An aircraft lands on skids, each fixed under a round boom by one bracket. Datum: the upper bolt's axis, which crosses the boom's axis; measures run forward along the skid, and square to it.

- The boom's sleeve is 33.4 mm across. The skid slopes down from it by 21.5°.
- A keel under the sleeve, 34.7 mm wide, takes two M4 bolts: at the datum, and 38 forward, 9 below. Each has a spacer 35 mm long.
- The skid ends in a tenon, 34.7 wide, 41 long, from 2 to 21.35 below, with an M4 bolt 81 forward, 9 below, in a third such spacer. Its shoulder is 88.15 forward. Beyond that the skid is 38 wide, from 4 above to 23 below, and should run on flush.
- A hard landing pushes the sole up with 140 N, 224 forward and 23 below.
- Wet grass, stones.
- 100 a year, two per aircraft.

The landing load stands 200 mm ahead of the upper bolt, so it makes 28 N m. The two keel bolts are 39 mm apart and take it as about 600 and 720 N.

A channel fits the task: two cheeks for the bolts and a floor for the tenon to press on. I cut it from 1.5 mm 5052-H32, which folds without cracking, and bend it twice. Inside it is 35 mm wide, the spacers' length, so the bolts clamp the cheeks without squeezing them in. Outside it is 38 mm, flush with the skid.

Between the bends, the floor is cut back by 2 mm at its rear edge. At full length, 9 mm behind the upper bolt, it would lie 16.7 mm under the boom's axis, and that is the sleeve's radius, with nothing left for paint or scatter. The cut leaves a gap of 0.7 mm.

Bearing in each cheek is 360 N on 4 x 1.5 mm, or 60 MPa. The weakest section is at the second bolt's holes, where 23.5 N m gives about 80 MPa, some 40% of the yield.

The cheeks rise to 9 mm above the upper bolt, dip in front of it, and climb again to meet the skid's top. Black anodising guards against wet grass.

The part in build123d (millimetres):

```python
"""Leg bracket. The origin is the pivot, on the upper bolt's axis; -y runs forward along the skid, and z up, square to it."""

import functools
from build123d import *

BOND = 0.15
M4_CLEAR = 4.5
LEG_W = 35
LEG_T = 1.5
LEG_DROP, LEG_EYE, LEG_STOP, LEG_SEAM = 23, 9, (-38, -9), -88  # the bracket's floor, eye, second bolt and end, from the pivot; that bolt passes under the boom
LEG_PIN = (-81, -9)
FLOOR_CUT = 2  # the floor's rear edge stays so far short of the cheeks', clear of the boom's sleeve
LEG_ROWS = [(-270, 5, 9, 6, 2), (-266, 14, 9.6, 1.5, 2), (-256, 24, 10, -7, 2), (-242, 31, 10, -17, 2.2), (-224, 35, 9.5, -LEG_DROP, 2.5), (-150, 38, 7, -LEG_DROP, 3.5),
            (LEG_SEAM - BOND, 38, 4, -LEG_DROP, 6)]


@functools.cache
def leg_cheek():
    """One side of the leg's bracket, as y along it and z up from the pivot, above the bend."""
    bend, top = 2 * LEG_T - LEG_DROP, LEG_ROWS[-1][2]
    with BuildSketch() as cheek:
        Polygon((LEG_EYE, bend), (LEG_EYE, LEG_EYE), (-LEG_EYE, LEG_EYE), (-LEG_EYE - 2, -4), (LEG_STOP[0], -1), (LEG_SEAM, top), (LEG_SEAM, bend), align=None)
        fillet(cheek.vertices().group_by(Axis.Y)[-1], LEG_EYE - 1)
        fillet(cheek.vertices().sort_by_distance((-LEG_EYE - 2, -4))[0], 5)
        with Locations((0, 0), LEG_STOP, LEG_PIN):
            Circle(M4_CLEAR / 2, mode=Mode.SUBTRACT)
    return cheek.face()


inside = LEG_W / 2
with BuildPart() as bracket:
    with BuildSketch(Plane.XZ.offset(-LEG_EYE)):
        with Locations((0, 20 - LEG_DROP)):
            RectangleRounded(2 * (inside + LEG_T), 40, 2 * LEG_T)
            RectangleRounded(2 * inside, 40 - 2 * LEG_T, LEG_T, mode=Mode.SUBTRACT)
        with Locations((0, 2 * LEG_T - LEG_DROP + 20)):
            Rectangle(60, 40, mode=Mode.SUBTRACT)
    extrude(amount=LEG_EYE - LEG_SEAM)
    for x in (inside, -inside - LEG_T):
        extrude(Plane.YZ.offset(x) * leg_cheek(), amount=LEG_T, dir=(1, 0, 0))
    with Locations((0, LEG_EYE, -LEG_DROP)):  # between the bends
        Box(LEG_W - 4 * LEG_T, 2 * FLOOR_CUT, 4 * LEG_T, mode=Mode.SUBTRACT)

result = bracket.part
```
